Behind each upright lamp of a UV-C disinfection tower stands a reflector, which throws the lamp's rear light out to the front.

Datum: the reflector's axis and the base plate's top; +x is the front.

- Lamp: 25 mm across, in a 38 mm quartz sleeve, both 8 mm ahead of the axis.
- Lower seat: a round spigot 67.7 mm across and 20 mm high, with an M3 thread in its rear at 7 mm.
- Upper seat: the same diameter, reaching 10 mm down from the deck at 1,116 mm. It is brought in from the front after the reflector is fixed.
- Light must leave between 110 and 960 mm at least.
- The next reflectors stand 82.9 mm away on either side.
- At half of the reflectors, an outrigger and its riser reach in beside the foot, up to 107 mm. They leave room for 72 mm across, about the reflector's axis.
- No frame load; lengths of frame and reflector may differ by 1 mm.
- UV-C all day, warm, wiped.
- 1,920 a year.

The reflector must mirror UV-C and fit round spigots at both ends, so I make it a tube with a window. Aluminium reflects UV-C well. A 1 mm 5052 blank is laser cut with its window, rolled, welded flush, polished and anodised.

The tube is 70 mm across. Its 68 mm bore slides on the 67.7 mm seats, and 12.9 mm remains to the next tube. Outrigger and riser are closer: they clear the tube by 1 mm, so it can't grow.

The window opens the whole front half from 60 to 1,092 mm. Full width matters twice: it lets out the most light, and the 67.7 mm upper seat just passes through it. The corners have a 20 mm radius. Closed rings remain at both ends and keep the tube round.

One M3 screw fixes the foot. The top ends 1.5 mm below the deck but still covers 8.5 mm of the upper seat, so differences in length turn into sliding and not into force.

The part in OpenSCAD (millimetres):

```openscad
// Reflector tube. Rolled from sheet. Its window faces +x; the ends that close round are the lower cup and the upper collar.

$fn = 192;

CLEAR_3 = 3.4;
BASE_T = 10;
BASE_Z = 78;
BASE_TOP = BASE_Z + BASE_T;
DECK_Z = 1204;
COLUMN_H = DECK_Z - BASE_TOP;
TUBE_D = 70;
TUBE_WALL = 1;
TUBE_GAP = 0.5;
TUBE_TOP = COLUMN_H - 1.5;  // it ends short of the deck and slides on the upper seat; its seam is welded flush
WINDOW_FROM = 148;
WINDOW_TO = 1180;
WINDOW_R = 20;
SEAT_CROSS = 7;

module rounded_rectangle(size, r) {
    translate([r, r])
        offset(r = r)
            square([size[0] - 2 * r, size[1] - 2 * r]);
}

module tube() {
    difference() {
        translate([0, 0, TUBE_GAP])
            linear_extrude(height = TUBE_TOP - TUBE_GAP)
                difference() {
                    circle(d = TUBE_D);
                    circle(r = TUBE_D / 2 - TUBE_WALL);
                }

        // window
        translate([0, 0, WINDOW_FROM - BASE_TOP])
            rotate([90, 0, 0])
                linear_extrude(height = 2 * TUBE_D, center = true)
                    rounded_rectangle([TUBE_D, WINDOW_TO - WINDOW_FROM], WINDOW_R);

        // cross hole for the lower seat, through the back wall only
        translate([0, 0, SEAT_CROSS])
            rotate([0, -90, 0])
                cylinder(h = TUBE_D, d = CLEAR_3);
    }
}

tube();
```
